This link joins a toy robot's neck to its head, with a stiff hinge at each end. The datum is the lower hinge, y to the rear, z up.

- Lower hinge: a 3.55 mm journal between neck cheeks 2.6 mm apart, which end 3.0 mm round it.
- Upper hinge at y = -9.2, z = 13.0. A 3.55 mm stem enters from each side, its tip 11.8 mm from the middle.
- The head's walls stand 15.2 mm each side of the middle at the upper hinge.
- The head is a shell of 4.4 mm inner radius round the upper hinge, open to the rear. Its lower lip hangs 5.7 mm under the hinge. Its upper lip ends 2 mm behind the hinge, 4.1 to 5.4 mm over it.
- The head tilts at least 20° each way.
- Each hinge holds 5 mN m or more by friction, also after wear, and is set by hand.
- 200,000 a year.

Holding by friction after wear means springing jaws, and so acetal. The lower end is a blade 2.5 mm thick with a slit eye. Its pads stand 0.2 mm closer than the journal.

The upper end is a 6 mm tube, 30.2 mm long, which fills the head's width with only 0.1 mm to spare on each side. Its left end is slit 7.5 mm deep and pinches one stem; the right end runs free, so only one fit sets the friction. I estimate 10 to 13 mN m, to be tested.

The arm is bent. It reaches the tube from the rear, 34° below level, where a straight one would come at 55°. That leaves the shell's lower lip more room when the head nods down. A small lug on the tube meets the upper lip as a stop.

Beyond the neck cheeks the arm widens to 7.6 mm for strength. The mould parts in the middle, and cores from both halves form the tube.

CAD program (CadQuery, mm):

```python
"""Head link. In the side view about the lower hinge: x runs to the rear and y up (the brief's y and z), z to the robot's left.
Sprung eye, knuckle, and the tube for the head's two stems; its slit left end pinches one."""

import math
import cadquery as cq

HOLE = 3.6
SLIP = 0.05  # a pin is this much smaller than its hole
PLAY = 0.2  # running clearance
LEAD = 0.2  # chamfer at a hole's mouth
TIP = 0.4  # chamfer at a pin's end
PIN = HOLE - SLIP
DRAFT = 1
DEEP_DRAFT = 0.5  # on tall ribs and posts
NECK = (-2.5, 69.2)
NECK_LENGTH = 13
NECK_LEAN = 32
EAR = (-4.8, 93.2)
BLADE = 2.5
NECK_HALF = 3.8
EYE = 2.9  # outer radius
PINCH = 0.2
SLIT = 1
TUBE_SLIT = 7.5  # deep, in the head link's tube
KNUCKLE = (6.2, 85.8)
KNUCKLE_R, KNUCKLE_HALF = 2.7, 4.8
LINK_HALF = 1.9  # half width of the head link's arm
LINK_TUBE = (3, 15.1)  # radius, half length
LINK_LUG = (28, 5.6)  # angle, reach
EAR_STEM = 11.8  # from the middle to the tip of a stem


def polar(r, angle, centre=(0, 0)):
    return (centre[0] + r * math.cos(math.radians(angle)), centre[1] + r * math.sin(math.radians(angle)))


def slope(length, angle):
    return length * math.tan(math.radians(angle))


NOD = polar(NECK_LENGTH, 90 - NECK_LEAN, NECK)


def sector(r0, r1, a0, a1, depth):
    return (
        cq.Workplane("XY")
        .moveTo(*polar(r1, a0))
        .threePointArc(polar(r1, (a0 + a1) / 2), polar(r1, a1))
        .lineTo(*polar(r0, a1))
        .threePointArc(polar(r0, (a0 + a1) / 2), polar(r0, a0))
        .close()
        .extrude(depth)
    )


def slot(a, b, width):
    """A slab, 1 thick, with round ends about a and b."""
    angle = math.degrees(math.atan2(b[1] - a[1], b[0] - a[0]))
    return (
        cq.Workplane("XY")
        .moveTo((a[0] + b[0]) / 2, (a[1] + b[1]) / 2)
        .slot2D(math.dist(a, b) + width, width, angle)
        .extrude(1)
    )


def drafted(slab, height):
    """The slab's outline extruded up from z = 0, narrowing by the draft."""
    return slab.faces("<Z").wires().toPending().extrude(height, combine=False, taper=DRAFT)


def turned(centre, *profile):
    """A round body through (radius, z) corners, closed along its axis."""
    return (
        cq.Workplane("XZ", origin=(*centre, 0))
        .polyline([(0, profile[0][1]), *profile, (0, profile[-1][1])])
        .close()
        .revolve(360, (0, 0, 0), (0, 1, 0))
    )


def post(centre, r, z0, z1, draft=DRAFT):
    return turned(centre, (r, z0), (r - slope(abs(z1 - z0), draft), z1))


def padded_bore(depth, *pads):
    """A bore that stands clear of the journal but for these pads, each given by its first and last angle."""
    bore = cq.Workplane("XY").circle(HOLE / 2 + SLIP).extrude(depth)
    for first, last in pads:
        bore = bore.cut(sector((PIN - PINCH) / 2, HOLE, first, last, depth))
    return bore


def sprung_bore(depth):
    """Bore and slit of an eye whose two lower jaws press the journal up into its top."""
    slit = cq.Workplane("XY").moveTo(0, -EYE).rect(SLIT, 2 * EYE).extrude(depth)
    return padded_bore(depth, (60, 120), (240, 300)).union(slit)


knuckle, ear = ((y - NOD[0], z - NOD[1]) for y, z in (KNUCKLE, EAR))
(r, reach), (lug, lug_reach), up, seat = LINK_TUBE, LINK_LUG, math.degrees(math.atan2(knuckle[1], knuckle[0])), EAR_STEM - TIP

blade = cq.Workplane("XY").circle(EYE).extrude(1).union(slot((0, 0), knuckle, 2 * LINK_HALF + 0.3))
arm = slot(knuckle, ear, 2 * LINK_HALF).union(
    cq.Workplane("XY", origin=(*ear, 0))
    .transformed(rotate=(0, 0, lug))
    .moveTo(lug_reach / 2, 0)
    .rect(lug_reach, 1.6)  # meets the face's upper lip
    .extrude(1)
)

link = (
    drafted(blade, BLADE / 2)
    .union(drafted(arm, NECK_HALF))  # as wide as the neck, for strength
    .union(turned(knuckle, (KNUCKLE_R, 0), (KNUCKLE_R - 0.07, KNUCKLE_HALF - 0.3), (KNUCKLE_R - 0.37, KNUCKLE_HALF)))
    .cut(post(knuckle, 1.5, KNUCKLE_HALF, 0.7))
    .union(post(ear, r, 0, reach, DEEP_DRAFT))
    .cut(turned(ear, (HOLE / 2 + LEAD, reach), (HOLE / 2 - LEAD, reach - 0.8)))
    .cut(post(ear, (PIN - PINCH) / 2 - SLIP, seat, 0, DEEP_DRAFT))
    .cut(sprung_bore(BLADE / 2).rotate((0, 0, 0), (0, 0, 1), up - 90))
)
link = link.mirror("XY", union=True)

half = SLIT / 2 + 0.1
half_end = half - slope(TUBE_SLIT, DEEP_DRAFT)
tube_slit = (
    cq.Workplane("YZ", origin=(*ear, 0))
    .polyline([(-half, reach), (-half_end, reach - TUBE_SLIT), (half_end, reach - TUBE_SLIT), (half, reach)])
    .close()
    .extrude(2 * r, both=True)
)
link = (
    link.cut(padded_bore(reach - seat, (50, 130), (230, 310)).translate((*ear, seat)))
    .cut(tube_slit)
    .cut(post(ear, (PIN + PLAY / 2) / 2, -reach, -seat, 0))
)

result = link
```
